A lifting nut travels inside a hollow column and carries a grinder's wheelhead through a slot in the column's wall. Below the nut the slot would let abrasive dust fall on the lifting screw. This part hangs from the nut and covers the slot from inside.

Heights are from the closed floor of the column's bore:
- Bore: 30 mm.
- Slot: 10.5 mm wide, from 95 to 205.
- Nut: its carrying pin moves from 100 to 200. Its lower shoulder is 8 mm below the pin's centre, and under that is a spigot 24.06 in diameter and 8 long.
- Screw: 12 mm in diameter; its thread ends at 103, and below that is only a plain 9 mm pilot, down to 73.

The part bears no load but its own weight, and must never touch the floor. Make 60 a year.

The floor sets the length. With the nut at its lowest, its shoulder is 92 mm up, so a 90 mm skirt stops 2 mm short of the floor.

At the top of the lift the skirt's end is at 102, and the slot's lowest 7 mm stay open. I accept that: the screw's thread starts at 103, so only the plain pilot lies behind the gap.

The outside is 29.5, which leaves 0.25 mm all round in the bore and little room for grit to pass. The bore is 24, well clear of the screw, and presses on the nut's spigot with 0.06 of interference. The hoop stress is at most 69,000 x 0.06 / 24 = 173 MPa, below the yield of 6061-T6, about 275.

It is turned from aluminium tube, which is light and doesn't rust, with both ends chamfered 0.5 to start the press.

The part in FreeCAD (millimetres):

```python
"""Nut skirt. It hangs behind the column's slot, and keeps grit off the lift screw.

Heights here are from the centre of the nut's carrying pin, not from the bore's floor.
"""

import FreeCAD as App
import Part
from FreeCAD import Vector

COLUMN_BORE = 30
LIFT_NUT_ZS = (-16, -8, 30)
SKIRT_BORE = 24
SKIRT_END = -98

length = LIFT_NUT_ZS[1] - SKIRT_END
base = Vector(0, 0, SKIRT_END)

skirt = Part.makeCylinder(COLUMN_BORE / 2 - 0.25, length, base)
skirt = skirt.cut(Part.makeCylinder(SKIRT_BORE / 2, length, base))
rims = [e for e in skirt.Edges if isinstance(e.Curve, Part.Circle)]
skirt = skirt.makeChamfer(0.5, rims)

result = skirt
Part.show(result)
```
